Each milling motor carries two labels, a name label and a rating plate, which makes 40,000 a year. I would like one blank for both. They go on a round nylon body of 33.5 mm radius, and are applied by hand.

The name label lies across the seam between the motor housing and the rear cup. Its free space runs from 33 mm ahead of the seam, where the switch's bezel ends, to 28 mm behind it, where the louvres' recess begins. The rating plate sits on the housing alone, between a screw lobe that ends 64 mm ahead of the seam and the seam itself.

Owners take the cup off to change brushes or the cord, and slit the name label along the seam to do so. The labels meet hands, wood dust and metal chips.

Both places offer just over 60 mm along the body, so one label 50 mm long serves for both and needs only one cutting die. The name label then keeps about 6 mm from the bezel and from the louvres' recess. The rating plate can sit clear of lobe and seam.

I use adhesive polyester film, 0.2 mm thick and cut on a steel-rule die. It stands up to handling, yet a knife slits it easily at the seam.

The label is 20 mm wide, measured round the body, and so wraps about 34 degrees of it. Bending the film to this radius strains its surface by only 0.1 / 33.6 = 0.3%, so it lies down without being formed first. The corners are rounded to 2 mm, because sharp ones would be the first to lift under hands and dust.

CAD program (CadQuery, mm):

```python
"""Label, bent as it lies on the body.
x runs along the spindle, which is the body's axis, from the label's own front end and not from the seam.
The label's middle lies toward +y."""

from math import cos, sin
import cadquery as cq

BODY_R = 33.5
LABEL_L = 50
LABEL_W = 20
LABEL_T = 0.2
LABEL_R = 2


def across(x):
    """Sketch plane square to the spindle, in (y, z)."""
    return cq.Workplane("YZ", origin=(x, 0, 0))


half = LABEL_W / 2 / (BODY_R + LABEL_T / 2)
outer_r = BODY_R + LABEL_T
label = (
    across(0)
    .moveTo(BODY_R * cos(half), -BODY_R * sin(half))
    .threePointArc((BODY_R, 0), (BODY_R * cos(half), BODY_R * sin(half)))
    .lineTo(outer_r * cos(half), outer_r * sin(half))
    .threePointArc((outer_r, 0), (outer_r * cos(half), -outer_r * sin(half)))
    .close()
    .extrude(LABEL_L)
    .edges()
    .filter(lambda edge: edge.Length() < 2 * LABEL_T)
    .fillet(LABEL_R)
)

result = label
```
